A cable bundle arches over a robot's elbow. At one end it is held by a bought clamp, and the clamp needs a support on the bell crank.

Datum is the middle of the clamp's seat, x along the cables, z toward the crank. The clamp is 40 mm long and 52 wide, with M4 threads at (±14, ±21). The crank offers two M5 threads at (151, -24) and (161, -2), in a face parallel to the seat but 54 mm behind it. A round boss, 71 mm across, stands 0.5 mm proud of that face at (199, 34); the foot must stay clear of it. The offset of 54 mm keeps the arch wide, so please hold it.

Cables may pull with 100 N in any direction, several times a minute. Sleeves brush past the piece. Splashed water; 150 a year.

Seat and crank face are parallel and 54 mm apart, so the bracket is a Z: a long leaf under the clamp, a web, and a short foot. Two bends in one laser-cut blank make it, with no weld.

The steel is 4 mm S235. A pull of 100 N square to the leaf acts 151 mm from the first screw, 15 N·m. The foot is 60 mm wide there, less a 5.5 mm hole, which gives about 104 MPa. In 3 mm it would be 185 MPa, too close to the yield point of 235 for a load that keeps coming back.

The step is 50 mm, which with the sheet makes the 54 asked for. Both bends have an inside radius of 4 mm, equal to the thickness. The leaf is 54 mm wide, just over the clamp. The outline's corners are rounded and the edges tumbled for the sleeves, then it is powder coated.

The model, in build123d:

```python
"""Crank bracket. Bent twice: the clamp sits under z = 0, and the foot lies on the bell crank."""

import math
from build123d import *

def polar(radius, angle, centre=(0, 0)):
    return (centre[0] + radius * math.cos(math.radians(angle)), centre[1] + radius * math.sin(math.radians(angle)))


def corners(dx, dy, centre=(0, 0)):
    return [(centre[0] + i * dx, centre[1] + j * dy) for i, j in ((1, 1), (-1, 1), (-1, -1), (1, -1))]


def turned(points, angle, centre=(0, 0)):
    return [polar(math.hypot(x, y), math.degrees(math.atan2(y, x)) + angle, centre) for x, y in points]


CLEAR = {3: 3.4, 4: 4.5, 5: 5.5, 6: 6.6, 8: 9, 10: 11, 12: 13.5}
HOLDER_T = 4
CRANK_BRACKET = [(-23, 27), (-23, -27), (90, -27), (114, -33), (172, -33), (172, 8), (153, 27)]  # from the middle of the clamp, x along the harness, seen from the crank; the cut corner clears the crank's boss
CRANK_BRACKET_WEB, CRANK_BRACKET_STEP = 128, 50  # cranked away from the forearm, so that the harness's arch bends on 3.5 diameters or more at every angle
CRANK_BRACKET_SCREWS, CLAMP_AT, CLAMP_ANGLE, CLAMP_SCREWS = [(190, 124), (210, 138)], (71, 220), -30, (14, 21)
SIDE = Plane.XZ  # the plane in which the bracket's Z is drawn


def prism(sketch, z0, z1, plane=Plane.XY, mode=Mode.ADD):
    extrude([plane.offset(z0) * face for face in sketch.faces()], amount=abs(z1 - z0), dir=plane.z_dir * (1 if z1 > z0 else -1), mode=mode)


def rounds(points, d, z0, z1, plane=Plane.XY, mode=Mode.ADD):
    with Locations(*[plane.location * Pos(x, y, (z0 + z1) / 2) for x, y in points]):
        Cylinder(d / 2, abs(z1 - z0), mode=mode)


def holes(points, d, z0, z1, plane=Plane.XY):
    rounds(points, d, z0, z1, plane, Mode.SUBTRACT)


def figure(points, radius=0):
    with BuildSketch() as sketch:
        add(Face(Wire.make_polygon(points)))
        if radius:
            fillet(sketch.vertices(), radius)
    return sketch.sketch


def crank_bracket_screws():
    return turned([(x - CLAMP_AT[0], y - CLAMP_AT[1]) for x, y in CRANK_BRACKET_SCREWS], -CLAMP_ANGLE)


t, web, step = HOLDER_T, CRANK_BRACKET_WEB, CRANK_BRACKET_STEP
start, end = min(CRANK_BRACKET)[0], max(CRANK_BRACKET)[0]
with BuildPart() as bracket:
    with BuildSketch(SIDE) as side:
        Polygon((start, 0), (web + t, 0), (web + t, step), (end, step), (end, step + t), (web, step + t), (web, t), (start, t), align=None)
        for bend, radius in ((((web + t, 0), (web, step + t)), 2 * t), (((web, t), (web + t, step)), t)):
            fillet([v for v in side.vertices() if (round(v.X), round(v.Y)) in bend], radius)
    extrude(amount=end, both=True)
    prism(figure(CRANK_BRACKET, 3), 0, step + t, mode=Mode.INTERSECT)
    holes(corners(*CLAMP_SCREWS), CLEAR[4], 0, t)
    holes(crank_bracket_screws(), CLEAR[5], step, step + t)

result = bracket.part
```
